The lid of a countertop sandwich maker needs an outer cover over the back of its heated plate, with a grip for opening. Datum: centre of the plate's back face, y to the front, z up.

- The plate is 63.5 mm in radius, with a 56 mm wide tongue back to y = -74.5.
- It offers three seats with 3.4 mm clear holes, 2.8 mm above its back, at radius 55 and 90°, 225° and 315° from x. They reach about 200 °C.
- Electrical parts stand up to 26.5 mm high near the centre.
- An 8 mm wire guard leaves to the rear at x = 17.5, z = 4.3. Its 10 mm end collar, at y = -68.6 to -71, lies in a 1 mm deep bed in the plate and must stay inside.
- Another handle lies below the grip, its top at z = -6.6, reaching y = 80.5.
- The hand lifts with up to 15 N at the front.
- The rim must not touch the hot plate.
- 100,000 a year.

Seats at 200 °C rule out cheap thermoplastics, so this is an injection-moulded phenolic shell, painted, with 3 mm walls. They thin to 1.9 mm at the sides of the grip's ridge, near y = 58.

Only three bosses touch the plate. They end 2.5 mm above the rim, so on the 2.8 mm seats the rim floats 0.3 mm clear. Each is tied to the wall and has a 9.5 mm deep pilot for a thread-cutting screw.

The lower handle leaves little room under the grip, so the fingers go up into a scoop, 38 mm wide at the rim and up to 23 mm high. About 4 mm of material remains above it. With 15 N at the tip, 15 mm out, the stress is 15 × 15 / (38 × 3.8² / 6) = 2.5 MPa.

The guard leaves through an 8.4 mm wide notch that is open at the rim. The guard drops in, and its 10 mm collar can't follow. Scoop and notch both open downward, so the core forms them without a slide.

The part in CadQuery (millimetres):

```python
"""Lid shell. z = 0 is its rim, 0.3 above the plate's back; LID_Z and the z in GUARD_LID count from the table."""

import math
import cadquery as cq

BASE_H, PLATE_T, LOWER_H, EGG_T, UPPER_H = 50, 2.5, 28, 2.5, 19.5
HINGE_Z = BASE_H + PLATE_T + LOWER_H + EGG_T / 2
LID_Z = HINGE_Z + EGG_T / 2 + UPPER_H + PLATE_T
WALL = 3
RIM_R = 64.7
RIM_H = 4
SHELL_R = 62.7
BLEND_R = 1.5
FIX_ANGLES = (90, 225, 315)  # screws between shell and plate
RIM_GAP = 0.3  # the shell bears on its three screw bosses, and its rim stays off the hot plate
BOSS_D = 7
PILOT_D = 2.5
PILOT_DEPTH = 9.5
DOME_R, DOME_H, SHOULDER_R = 215, 32, 9.5
STEP_R, STEP_Z, STEP_H = 40, 25, 1.8
SPINE_R, SPINE_DOME_R, SPINE_H, GRIP_W, GRIP_Y = 18, 275, 35.2, 46, 80
CHEEK = ((66, 0), (73, 16.5), (75, 18.5), (GRIP_Y + 5, 20))  # underside of the grip: y, z
SCOOP_W, SCOOP_Y, SCOOP_H = 38, 65.2, 23  # finger room under the grip
LID_R, LID_DRAFT, LID_BOX_W, LID_BOX_Y, LID_FIX_R = 62.7, 5, 55, -75, 55
GUARD_D = 8
GUARD_LID = (17.5, 109.3)
SEAT_H = 2.5


def polar(r, angle):
    return r * math.cos(math.radians(angle)), r * math.sin(math.radians(angle))


def slope(angle):
    return math.tan(math.radians(angle))


def drafted(outline, z0, z1, draft):
    """An outline at z0, drawn to z1 and narrowing on the way."""
    return cq.Workplane("XY", origin=(0, 0, z0)).placeSketch(outline).extrude(z1 - z0, taper=draft)


def peg(d, z0, z1, at, draft=1.5):
    """A round boss or core pin, d across at its free end z1."""
    root = d / 2 + (z1 - z0) * slope(draft)
    return cq.Workplane(obj=cq.Solid.makeCone(root, d / 2, z1 - z0, cq.Vector(*at, z0), cq.Vector(0, 0, 1)))


def disc(r):
    return cq.Sketch().circle(r)


def pad(width, y0, y1, r):
    return (
        cq.Sketch()
        .push([(0, (y0 + y1) / 2)])
        .rect(width, abs(y1 - y0))
        .reset()
        .vertices()
        .fillet(r)
        .reset()
    )


def keyhole(r, width, y, corner, blend=2):
    """A disc with a tongue to the rear."""
    half = width / 2
    blend_y = -math.sqrt((r + blend) ** 2 - (half + blend) ** 2)
    x1, y1 = (half + blend) * r / (r + blend), blend_y * r / (r + blend)
    return (
        cq.Workplane("XY")
        .moveTo(corner - half, y)
        .lineTo(half - corner, y)
        .tangentArcPoint((half, y + corner), relative=False)
        .lineTo(half, blend_y)
        .tangentArcPoint((x1, y1), relative=False)
        .threePointArc((0, r), (-x1, y1))
        .tangentArcPoint((-half, blend_y), relative=False)
        .lineTo(-half, y + corner)
        .tangentArcPoint((corner - half, y), relative=False)
        .close()
    )


def across(points, width=200):
    """A side view (y, z), drawn along x."""
    return cq.Workplane("YZ").polyline(points).close().extrude(width / 2, both=True)


def crowned(outline, radius, height, edge, draft=2, z=0):
    """An outline drawn up to a spherical top with a rounded edge."""
    ball = (
        cq.Workplane("XY")
        .sphere(radius)
        .rotate((0, 0, 0), (0, 1, 0), 90)
        .translate((0, 0, height - radius))
    )
    return drafted(outline, z, 40, draft).intersect(ball).faces("%SPHERE").edges().fillet(edge)


def under_grip():
    return across((*CHEEK, (CHEEK[-1][0], -1), (CHEEK[0][0] - 0.4, -1)))


def scoop():
    side = across(((SCOOP_Y, 0), (SCOOP_Y, SCOOP_H), (CHEEK[2][0] + 2, CHEEK[2][1]), (CHEEK[2][0] + 2, 0)))
    return drafted(pad(SCOOP_W, SCOOP_Y, GRIP_Y + 10, 3), 0, 30, 1.5).intersect(side)


def lid_form(inset):
    """The lid's body, or the room that lies so far inside it."""
    front = SCOOP_Y - inset if inset else GRIP_Y + 1
    r, half = SPINE_R - inset, GRIP_W / 2 - inset
    spine = (
        cq.Sketch()
        .polygon([(1 - r, -r), (r - 1, -r), (half, front), (-half, front), (1 - r, -r)])
        .reset()
        .vertices("<Y")
        .fillet(r - 0.7)
        .reset()
        .vertices(">Y")
        .fillet(4)
        .reset()
    )
    body = crowned(disc(LID_R - inset), DOME_R - inset, DOME_H - inset, SHOULDER_R - inset, LID_DRAFT)
    body = body.union(
        crowned(pad(LID_BOX_W - 2 * inset, LID_BOX_Y + inset + 0.2, -30, 4), DOME_R - inset, DOME_H - inset - 0.1, 2.2)
    )
    if not inset:  # upright corners between dome and box
        body = body.edges("%HYPERBOLA").filter(lambda e: e.Center().y < -50).fillet(BLEND_R)
    body = body.union(
        crowned(disc(STEP_R + 1.5 - inset), DOME_R + STEP_H - inset, DOME_H + STEP_H - inset, 2, 25, STEP_Z - inset)
    )
    if not inset:  # foot of the step, where it meets the dome
        foot_z = DOME_H - DOME_R + math.sqrt(DOME_R**2 - STEP_R**2)
        body = body.edges().filter(lambda e: abs(e.Center().z - foot_z) < 0.1).fillet(BLEND_R)
    return body.union(crowned(spine, SPINE_DOME_R - inset, SPINE_H - inset, 1.5))


def guard_notch():
    """A round top on tangents from two root points."""
    x, z, r = GUARD_LID[0], GUARD_LID[1] - LID_Z - RIM_GAP, GUARD_D / 2 + 0.2
    half, rise = r + 0.3, z + 1
    reach = math.hypot(half, rise)
    angle = math.atan2(rise, half) + math.asin(r / reach)
    length = math.sqrt(reach**2 - r**2)
    tx, tz = half - length * math.cos(angle), length * math.sin(angle) - 1
    return (
        cq.Workplane("XZ", origin=(x, LID_BOX_Y + 2, 0))
        .moveTo(-half, -1)
        .lineTo(-tx, tz)
        .threePointArc((0, z + r), (tx, tz))
        .lineTo(half, -1)
        .close()
        .extrude(4, both=True)
    )


def make_lid_shell():
    rim = keyhole(RIM_R, LID_BOX_W + 4, LID_BOX_Y, 3).extrude(RIM_H, taper=2)
    shell = (
        rim.faces(">Z")
        .edges()
        .fillet(1.6)
        .union(lid_form(0))
        .cut(under_grip())
        .cut(scoop())
        .cut(lid_form(WALL))
        .cut(guard_notch())
    )
    mid_wall = lid_form(WALL / 2)
    for angle in FIX_ANGLES:  # screw bosses, tied to the wall
        boss = drafted(pad(BOSS_D, LID_FIX_R - BOSS_D / 2, SHELL_R + 5, 3), SEAT_H, DOME_H, -1)
        boss = boss.rotate((0, 0, 0), (0, 0, 1), angle - 90)
        shell = shell.union(boss.intersect(mid_wall))
        shell = shell.cut(peg(PILOT_D - 0.1, SEAT_H, SEAT_H + PILOT_DEPTH, polar(LID_FIX_R, angle), 0.6))
    return shell


result = make_lid_shell()
```
